A buried sprinkler is closed at the top by this piece, which a groundsman unscrews by hand to lift out the inside. Heights are from the body's collar, 72.4 mm across, on which it lands. The body's neck is 62.4 mm across and 15.1 mm high. It carries three turns of thread from 2.6 mm up: 64.7 mm over the crests, 3 mm pitch, crests 1 mm wide, flanks at 15°. On the neck lies a rubber seal with a 2 mm flange, 62.2 mm across, whose bead must be squeezed flat. At 6.9 bar, seal and spring seat push up with 2.1 kN. A steel riser of 44.45 mm slides through. A rubber boot grips a 50 mm neck from 41 to 47.5 mm up, with a bead of 48.6 mm bore between 42.6 and 44.7 mm, and has twelve notches, 3 mm wide at their narrowest. The hole in the ground is 80 mm wide. The maker's moulds have no unscrewing cores. 200,000 are needed a year.

The cap must hold 2.1 kN on its thread and still come off by hand. I mould it in ABS, parted at a bead 16 mm up, with two slides for the boot's groove. As the moulds cannot unscrew, the thread is cut afterwards. A relief from 12 to 16.5 mm up, 65.1 mm across, gives the tool its run-out.

The thread groove is 1.2 mm wide for the body's 1 mm crests. Between grooves 1.8 mm of plastic remain at the root, so three turns carry the load at 2,100 / (3 × 204 × 1.8) = 1.9 MPa. The wall outside the relief is about 2.1 mm thick and sees about 5 MPa.

The ceiling stands 17.1 mm up, just the neck plus the seal's flange, so the bead is squeezed when the cap lands. Twelve ribs 2.8 mm wide give grip, tie the roof to the neck and enter the boot's notches. The bore clears the riser by 0.3 mm a side at the top; the seal does the wiping.

The model, in CadQuery:

```python
"""Cap."""

from math import degrees, radians, tan
import cadquery as cq

DRAFT = 0.009  # half a degree, as a slope
TAPER = degrees(DRAFT)
BODY_H = 154.5
COLLAR_R = 36.2
COLLAR_Z = 137.4
COLLAR_T = 2
RIBS, RIB_W = 12, 2.8
NECK_D, NECK_PITCH, NECK_CORE, NECK_PLAY, NECK_CREST, NECK_FLANK, NECK_TURNS, NECK_Z = 65, 3, 62.4, 0.15, 1, 15, 3, 142
CAP_Z = COLLAR_Z + COLLAR_T
CAP_R, CAP_H, CAP_NECK_R, CAP_BEAD_Z, CAP_RIB_H, CAP_TURN = 34.6, 47.5, 25, 16, 41, -11
CAP_THREAD_L, CAP_RELIEF_W, CAP_GROOVE_W = 12, 4.5, 1.2
GROOVE_R, GROOVE_Z, GROOVE_W = CAP_NECK_R - 0.5, 42, 2.8  # takes the boot's bead
WIPER_T = 2
CEILING = BODY_H + WIPER_T - CAP_Z
RISER_R = 1.75 * 25.4 / 2


def outline(*points):
    """A polygon on the XZ plane; it is a half section in (radius, height)."""
    return cq.Workplane("XZ").polyline(points).close()


def turned(*points):
    return outline(*points).revolve(360, (0, 0, 0), (0, 1, 0))


def ribs(z, height, *envelope):
    """A ring of drafted ribs that grow from height z, trimmed to a half section."""
    return (
        cq.Workplane("XY", origin=(0, 0, z))
        .polarArray(30, 0, 360, RIBS)
        .rect(16, RIB_W)
        .extrude(height, taper=TAPER)
        .intersect(turned(*envelope))
    )


def trapezoid(inner, outer, width, z, turns):
    """Turns of the cap's thread that start on +x at height z; the width is that at the outer radius."""
    half = width / 2 + (outer - inner) * tan(radians(NECK_FLANK))
    section = outline((inner, -half), (outer, -width / 2), (outer, width / 2), (inner, half))
    turn = section.sweep(cq.Wire.makeHelix(NECK_PITCH, NECK_PITCH, outer), isFrenet=True, transition="transformed")
    return [turn.translate((0, 0, z + i * NECK_PITCH)) for i in range(turns)]


def groove(z):
    """The groove round the cap's neck, from its ramp up to its catching edge."""
    return [(GROOVE_R, z + 0.6), (GROOVE_R, z + GROOVE_W - 0.1), (CAP_NECK_R, z + GROOVE_W)]


def cap_thread_z():
    """Where the groove crosses the cap's +x, a turn before its mouth; its lower flank bears on the body's thread."""
    slack = (CAP_GROOVE_W - NECK_CREST) / 2 + NECK_PLAY * tan(radians(NECK_FLANK))
    return NECK_Z - CAP_Z + slack + NECK_PITCH * (CAP_TURN / 360 - 2) - 0.02


def cap_moulding():
    """The cap before its thread is cut."""
    z, crest = CAP_BEAD_Z, NECK_CORE / 2 + NECK_PLAY
    return (
        turned((NECK_D / 2 - 0.3, 0), (CAP_R - 0.1, 0), (CAP_R + 0.1, z - 1), (35.7, z - 1), (COLLAR_R, z - 0.4),
               (COLLAR_R, z + 0.4), (35.7, z + 1), (CAP_R, z + 1), (CAP_R - 0.1, z + 3.6), (CAP_NECK_R + 0.3, z + 5),
               (CAP_NECK_R, GROOVE_Z), *groove(GROOVE_Z), (CAP_NECK_R - 0.2, CAP_H),
               (RISER_R + 0.3, CAP_H), (RISER_R + 0.7, CEILING), (crest - 0.05, CEILING), (crest + 0.11, 0.8))
        .edges(cq.selectors.NearestToPointSelector((0, 0, z + 3.6)))
        .fillet(2)
        .union(ribs(z, -z, (33, 0), (35.8, 0), (36, z), (33, z)))
        .union(ribs(z, CAP_RIB_H - z, (24, z + 3), (33, z + 3), (33, z), (35.9, z), (35.4, CAP_RIB_H - 5.5),
                    (34.8, CAP_RIB_H - 4), (31.2, CAP_RIB_H), (24, CAP_RIB_H)))
    )


relief = cq.Workplane("XY", origin=(0, 0, CAP_THREAD_L)).circle((NECK_D + 0.1) / 2).extrude(CAP_RELIEF_W)
part = cap_moulding().cut(relief)
for turn in trapezoid(NECK_CORE / 2 - 0.05, NECK_D / 2, CAP_GROOVE_W, cap_thread_z(), NECK_TURNS + 3):
    part = part.cut(turn)

result = part
```
